A water cannon switches from jet to fog by sliding a sleeve along its nozzle. Forward, the sleeve gathers the water into a jet; back, it must leave the nozzle's mouth free.

Distances run backward from the nozzle's end face:
- Nozzle: 95.8 mm outside, hard anodised, with an O-ring at 18 mm.
- Jet position: the sleeve's front stands 25 mm ahead of the end face. Fog position: flush with it.
- An actuator pushes with 300 N through an eye 16 mm across, on a rod 8 mm thick that runs parallel at 69 mm from the axis. The eye seats 62.5 mm from the axis, at 46 mm in the jet position. An M6 screw holds it and reaches on into a slot in the nozzle, which guides the sleeve and ends its travel.
- The actuator's body begins at 122 mm.
- The sleeve must not jam or damage the O-ring. Dirty water, knocks.
- 60 a year.

The push comes from one side, so jamming is the main worry, and length is the cure. In fog the rear end can reach 119 mm, 3 mm short of the actuator. That makes the sleeve 119 mm long, with 94 mm still on the nozzle in the jet position. The off-centre push then makes a couple of 300 × 69 / 94 = 220 N, and at a friction of 0.2 the drag is about 90 N of the 300.

It is turned from 6061-T6 tube and hard anodised for wear. The bore is 96 mm. The outside is 128 mm, which passes the rod by 1 mm, and tapers to 104 mm at the rear.

A flat 22 mm long is milled for the eye, 62.5 mm from the axis, and leaves 14.5 mm of wall for the M6 thread. This hole travels between 46 and 71 mm, always behind the O-ring at 18. The sleeve goes on from the rear, so the hole never crosses the seal. Both ends of the bore are chamfered.

The model, in CadQuery:

```python
"""Spray sleeve, in the jet position. z runs forward along the nozzle's axis, and the nozzle's end face lies at z = 330."""

import math
import cadquery as cq

NOZZLE_D = 96
SLEEVE_D = 128
SLEEVE_AT = 236
SLEEVE_END = 355
GUIDE_AT = 284
GUIDE_FLAT = 62.5

ACTUATOR_PAD = 22

bore_r = NOZZLE_D / 2
sleeve_r = SLEEVE_D / 2
flare = math.atan2(sleeve_r - 2 - 52, 30)  # half angle of the rear cone

# The half section, (radius, z), with its chamfers
sleeve = (
    cq.Workplane("XZ")
    .polyline([
        (bore_r, SLEEVE_AT + 1),
        (bore_r + 1, SLEEVE_AT),
        (52 - 0.6, SLEEVE_AT),
        (52 + 0.6 * math.sin(flare), SLEEVE_AT + 0.6 * math.cos(flare)),
        (sleeve_r - 2, SLEEVE_AT + 30),
        (sleeve_r - 2, SLEEVE_AT + 34),
        (sleeve_r, SLEEVE_AT + 36),
        (sleeve_r, SLEEVE_END - 2),
        (sleeve_r - 2, SLEEVE_END),
        (bore_r + 3, SLEEVE_END),
        (bore_r, SLEEVE_END - 3),
    ])
    .close()
    .revolve(360, (0, 0), (0, 1))
)

guide = cq.Workplane("YZ", origin=(GUIDE_FLAT, 0, GUIDE_AT))
sleeve = sleeve.cut(guide.rect(40, ACTUATOR_PAD).extrude(10))
sleeve = sleeve.cut(guide.circle(3).extrude(-(GUIDE_FLAT - 40)))  # M6

result = sleeve
```
